Needed: 20,000 wheel bodies a year for a child's floor robot, two on each. Datum: the axis and the tyre's middle plane, z outward.

- The axle is 6.9 mm across with two flats 5.4 apart, from z = -13.7 to its end at z = -4. Both sizes shrink by 0.2 mm toward the end, which has a pilot hole for a 2.9 mm tapping screw.
- The rubber tyre is 30 mm wide and hollow. It touches only with a 2.2 mm bead at each edge, whose free bore is 49.9 mm.
- The gearmotor's face lies at z = -15.8. Bosses within 12.1 mm of the axis reach z = -13.7.
- Loads: 38 N radially and 0.11 N m from a stalled motor.
- Children fit the wheel and take it off with a screwdriver.
- No finger may pass through the turning wheel.

Fingers decide the form: a closed web, 1.8 mm thick, in the middle plane. Six ribs, 1.2 mm thick and 6 deep, stiffen it on the inner side. ABS is tough enough and moulds cleanly, with the parting line in the middle of the web.

The hub takes in 9.3 mm of the axle and starts at z = -13.3, clear of the bosses. Its coned mouth leaves about 8 mm of grip on the flats. A stalled motor's 110 N mm acts on the flats as a couple of about 38 N on a 2.9 mm lever, which is light for ABS over that length. The bore follows the axle's taper with 0.05 mm of play. A floor of 1.3 mm is clamped between the axle's end and the screw's head, which sits in a well.

The tyre's seats have a radius of 25.5 mm, so each bead is stretched by 0.55 mm. Between them a ridge rises 1.2 mm and stops 0.1 mm short of each bead, so the tyre can't walk sideways.

CAD program (CadQuery, mm):

```python
"""Rim. The band between the tyre's beads keeps it on, and the closed web keeps fingers out."""

from math import radians, tan
import cadquery as cq

TYRE_W = 30
TRACK = 116
SIDEWALL_T = 2.2
RIM_R, RIM_W, RIM_WALL, RIM_BAND = 25.5, 29.4, 1.6, 1.2
RIM_WEB, RIM_RIBS, RIM_RIB = 1.8, 6, (1.2, 6)
HUB_D, HUB_FROM, HUB_FLOOR = 10.6, 44.7, 1.3
AXLE_D, AXLE_FLATS, AXLE_END = 6.9, 5.4, 54
AXLE_TAPER, HUB_PLAY = 0.2, 0.05


def axle_section(play):
    return (
        cq.Sketch()
        .circle((AXLE_D + play) / 2)
        .rect(2 * AXLE_D, AXLE_FLATS + play, mode="i")
        .clean()
    )


HUB_SEAT = AXLE_END - TRACK / 2  # where the axle ends in the hub

band, web, slope = TYRE_W / 2 - SIDEWALL_T - 0.1, RIM_WEB / 2, tan(radians(1))
inside, hub, seat = RIM_R - RIM_WALL, HUB_FROM - TRACK / 2, HUB_SEAT + HUB_FLOOR

lip = [
    (inside + 0.5, RIM_W / 2),
    (RIM_R - 0.3, RIM_W / 2),
    (RIM_R, RIM_W / 2 - 0.3),
    (RIM_R, band),
    (RIM_R + RIM_BAND - band * slope, band - 0.6),
]
well = [(1.6, seat), (3.1, seat), (3.3, web), (inside, web)]
nose = [
    (inside, -web),
    (HUB_D / 2, -web),
    (HUB_D / 2 + hub * slope, hub),
    (AXLE_D / 2 + 0.6, hub),
    (1.6, hub + 2.4),
]
profile = well + lip + [(RIM_R + RIM_BAND, 0)] + [(r, -z) for r, z in lip[::-1]] + nose

axle_hole = (
    cq.Workplane("XY")
    .placeSketch(
        axle_section(HUB_PLAY - AXLE_TAPER).moved(cq.Location(cq.Vector(0, 0, HUB_SEAT))),
        axle_section(HUB_PLAY).moved(cq.Location(cq.Vector(0, 0, hub))),
    )
    .loft(ruled=True)
)

ribs = (
    cq.Workplane("XY")
    .workplane(offset=-web)
    .polarArray((HUB_D + 2 * RIM_R - RIM_WALL - 1) / 4, 0, 360, RIM_RIBS)
    .rect(RIM_R - (HUB_D + RIM_WALL - 1) / 2, RIM_RIB[0])
    .extrude(-RIM_RIB[1], taper=1)
)

result = (
    cq.Workplane("XZ")
    .polyline(profile)
    .close()
    .revolve(360, (0, 0, 0), (0, 1, 0))
    .cut(axle_hole)
    .union(ribs)
)
```
